At the tip of the glass lifter's boom, the tilting head hangs between two cheeks, and this is the cheek. The head's axis is the datum.

A cross plate 25.4 mm thick closes the boom's end. Its rear face is 323 mm behind the axis, and it reaches from 48 mm below to 160 mm above it. Its ends are 99 mm from the middle, and the cheek is fixed there. The head is 197 mm wide over its bosses and turns between the two cheeks.

Each cheek carries a bearing ring with a 48 mm spigot, a 90 mm flange outside and four M6 screws on a 36 mm radius. The two rings must line up closely. The left cheek also holds a small tab for hose couplings on its inside. Count on 19 kN at each ring, in any direction in the cheek's plane. Outdoors; 300 a year.

A flat S355 plate of 7.94 mm, laser-cut and welded to the cross plate's end, carries the ring's load in its own plane, where it is stiff.

It tapers. At the root it is 218 mm high, so the weld takes nearly the whole height of the cross plate; at the tip it shrinks to a 52 mm radius round the axis. That is enough to seat the ring's 90 mm flange and leaves 28 mm of steel round the bore. If all 19 kN stood upright, the bending at the cross plate would be 19 × 0.298 = 5.7 kN·m, or about 98 MPa in the 209 mm of height there. The bore sees 19,000 / (48 × 7.94) = 50 MPa.

Welding pulls the cheeks out of line, so the 48 mm bores are finished in one pass after it. The ring's spigot then sets the alignment, and its four M6 screws go into threads in the plate.

The model, in build123d:

```python
"""Nose plate, the cheek at the boom's tip. x runs forward along the boom and y up; the head's axis is not at the origin but at TILT_PIN, x = 1443 and y = 100."""

import math
from build123d import *

T8 = 7.94
INNER_ENDS = (-205, 1120)
TILT_PIN = (1443, 100)
NOSE_R = 52
RING_SPIGOT, RING_SCREWS = 48, 36


def sin(angle):
    return math.sin(math.radians(angle))


def cos(angle):
    return math.cos(math.radians(angle))


def tan(angle):
    return math.tan(math.radians(angle))


def polar(radius, angle, about=(0, 0)):
    return about[0] + radius * cos(angle), about[1] + radius * sin(angle)


def circle(radius, count, first=0, about=(0, 0)):
    return [polar(radius, first + 360 * k / count, about) for k in range(count)]


def outline(*corners):
    """A sketch through corners (x, y), rounded where a radius follows."""
    edges, ends = [], []
    for k, corner in enumerate(corners):
        here, radius = Vector(corner[:2]), corner[2] if len(corner) > 2 else 0
        back, on = ((Vector(other[:2]) - here).normalized() for other in (corners[k - 1], corners[(k + 1) % len(corners)]))
        half = back.get_angle(on) / 2
        leg = radius / tan(half)
        ends.append((here + back * leg, here + (back + on).normalized() * (radius / sin(half) - radius) if radius else None, here + on * leg))
    for (start, middle, end), after in zip(ends, ends[1:] + ends[:1]):
        if middle is not None:
            edges.append(Edge.make_three_point_arc(start, middle, end))
        if (after[0] - end).length > 1e-6:
            edges.append(Edge.make_line(end, after[0]))
    face = Face(Wire(edges))
    return face if face.normal_at().Z > 0 else -face


def disc(d, at=(0, 0)):
    return Face(Wire.make_circle(d / 2, Plane((*at, 0))))


def holes(d, *points, plane=Plane.XY, start=-700, end=700):
    """Round holes along a plane's normal."""
    extrude([plane.offset(start) * disc(d, point) for point in points], end - start, dir=plane.z_dir, mode=Mode.SUBTRACT)


with BuildPart() as p:
    x, w = TILT_PIN
    extrude(outline((INNER_ENDS[1], w - NOSE_R, 6), (x + NOSE_R, w - NOSE_R, NOSE_R), (x + NOSE_R, w + NOSE_R * tan(35.5), NOSE_R - 1), (INNER_ENDS[1], 266, 12)), T8)
    holes(RING_SPIGOT, TILT_PIN)  # bored in line after welding
    holes(6, *circle(RING_SCREWS, 4, 45, TILT_PIN))

result = p.part
```
